An SSD card lies in a closed metal case and must pass its heat to the lid above. This part bridges the gap. Datum: the card's top face, its plug-in edge (y = 0) and its centre line (x = 0), in mm.

- The lid's underside is at 2.0. Ribs on the lid limit the room to x ±12; the socket and the card's screw limit it to y 2.7 to 77.8.
- Controller: 16.4 × 19, centred at (0.7, 15), 4.5 W. Memory chips are spread along the middle as far as y 76.
- Chips are 1.0 to 1.5 high, depending on the card. For those up to 1.2, a separate 0.5 conductive layer is added.
- The lid is thin and may bow up by only 0.3, so the push must be light.
- It comes away with the lid when the case is opened.
- One per case, 10,000 a year.

Chip heights differ from card to card, so the material has to give: soft ceramic-filled silicone, 3 W/mK, Shore 00 15, with adhesive on the lid side.

At 0.8 mm thick it works alone over tall chips. A 1.35 mm chip leaves 0.65 mm, a squeeze of 19%; a 1.5 mm chip leaves 0.5 mm, or 38% before the lid gives, which is a hard case for bowing. Over 1.0 mm chips it shares a 1.0 mm gap with the 0.5 mm layer, and the two are squeezed by 23%; over 1.2 mm chips it is 38% again.

The width is a compromise. At 12 mm it touches 12 × 19 = 228 mm² of the controller instead of 312, so it pushes about a quarter less there. The drop across a 1.0 mm gap is then 4.5 × 0.001 / (3 × 0.000228) = 6.6 K, which is acceptable.

A length of 70 mm reaches from the controller to the last memory chip. The blank is cut from sheet on a steel-rule die, with 1 mm corner radii.

The model, in CadQuery:

```python
"""Thermal pad.

The origin is the middle of the chip side, and +Z points to the lid. In the
case this point is at x 0, y 40 from the card's datum and, before the squeeze,
1.2 above the card's top face, or 0.7 with the 0.5 layer.
"""

import cadquery as cq

PAD_W, PAD_L, PAD_R = 12, 70, 1
PAD_T = 0.8
thickness = PAD_T

result = (
    cq.Workplane("XY")
    .rect(PAD_W, PAD_L)
    .extrude(thickness)
    .edges("|Z")
    .fillet(PAD_R)
)
```
